Under a patrol robot's thin floor, a left and a right bogie pivot face each other. Your part ties the pair together, so that their bending does not reach the floor. Two per robot, 600 a year.

Datum: x from the robot's middle, y from the pivots' common line, z from the ground. The floor's underside is at z = 82, flat to x = ±84, with M6 threads at (±72, ±21.5). On the robot's front pair, M4 screw heads 7.6 mm across hang 2.2 mm below it at (38, 32), (-38, -32) and (±55, -51), with y to the rear; both plates are alike. The pivot blocks hang below; the tops of their feet are at z = 74 and span x = 64 to 126.5. Each foot has M6 clearance holes at x = 72 and 118, y = ±21.5. The outer two need threads above them.

At full swing, a rubber buffer on the bogie must meet your underside at y = ±45, anywhere from x = 121 to 131. The bogie's back is at x = 135; the pivot's flange, 40 mm across, stands on it from x = 130 and reaches up to z = 75. At 3 g each bogie pushes up with 297 N at x = 232; at worst one takes 594 N and the other nothing. Wet and gritty.

The two pushes bend the plate equally from both ends. Between the inner screws the moment is 297 N x 160 mm = 47.5 N m. The gap of 8 mm sets the thickness. With the middle 48 wide, 4.2 mm clear of the nearest screw heads, the section modulus is 48 x 8² / 6 = 512 mm³ and the stress 93 MPa. With 594 N on one side alone, the line of the inner screws sees 95 N m on 555 mm³, or 171 MPa, still under the 193 MPa yield of 5052-H32.

A flat plate needs little machining: it is laser-cut, tumbled and anodised. Only the four holes for pressed-in nuts are cut small and reamed to the nut maker's size, as the nuts allow about 0.08 mm there and a laser does not surely hold that through 8 mm.

Toward the ends it widens from 48 to 106. That gives room for the screws, and makes wings at y = ±53 that the buffers meet at ±45. The wings end at x = 128.5, 1.5 mm short of the pivots' flanges: 7.5 mm of each buffer bears on them.

The inner holes are 7 mm, so those screws pass through to the floor. The outer ones, beyond the floor's edge, take pressed-in M6 nuts.

The model, in FreeCAD:

```python
"""Pivot doubler. Lies across under the floor: it joins the moments of two pivots, and its wings meet the buffers.
Here z = 0 is its underside, 74 above the ground."""

import FreeCAD as App
import Part
from FreeCAD import Vector

SIDES = (1, -1)
CLEAR = {3: 3.4, 4: 4.5, 5: 5.5, 6: 6.6}  # clearance holes
CLINCH = {3: (4.2, 6.3, 1.5), 4: (5.4, 7.9, 2), 5: (6.4, 8.7, 2), 6: (8.7, 11, 4)}  # hole, body, height
HUB_HOLES_X = (72, 118)
HUB_HOLES_APART = 43
DOUBLER_T, DOUBLER = 8, [(52, 24), (72, 33), (98, 36), (115, 53), (128.5, 53)]  # a quarter of its outline


def about(size, middle=0):
    return middle - size / 2, middle + size / 2


def drill(shape, places, d, depth=8, above=5):
    return shape.cut([Part.makeCylinder(d / 2, depth + above, place - Vector(0, 0, depth)) for place in places])


def outline(points):
    return Part.Face(Part.makePolygon([Vector(x, y, 0) for x, y in [*points, points[0]]]))


def both_halves(points):
    return [(-x, y) for x, y in points[::-1]] + points


edge = both_halves(DOUBLER)
plate = outline(edge + [(-x, -y) for x, y in edge]).extrude(Vector(0, 0, DOUBLER_T))
corners = [e for e in plate.Edges if abs(e.Vertexes[0].Z - e.Vertexes[-1].Z) > DOUBLER_T / 2]
plate = plate.makeFillet(4, corners)
for x, hole in zip(HUB_HOLES_X, (CLEAR[6] + 0.4, CLINCH[6][0])):
    places = [Vector(s * x, y, DOUBLER_T) for s in SIDES for y in about(HUB_HOLES_APART)]
    plate = drill(plate, places, hole, DOUBLER_T)

result = plate
Part.show(result)
```
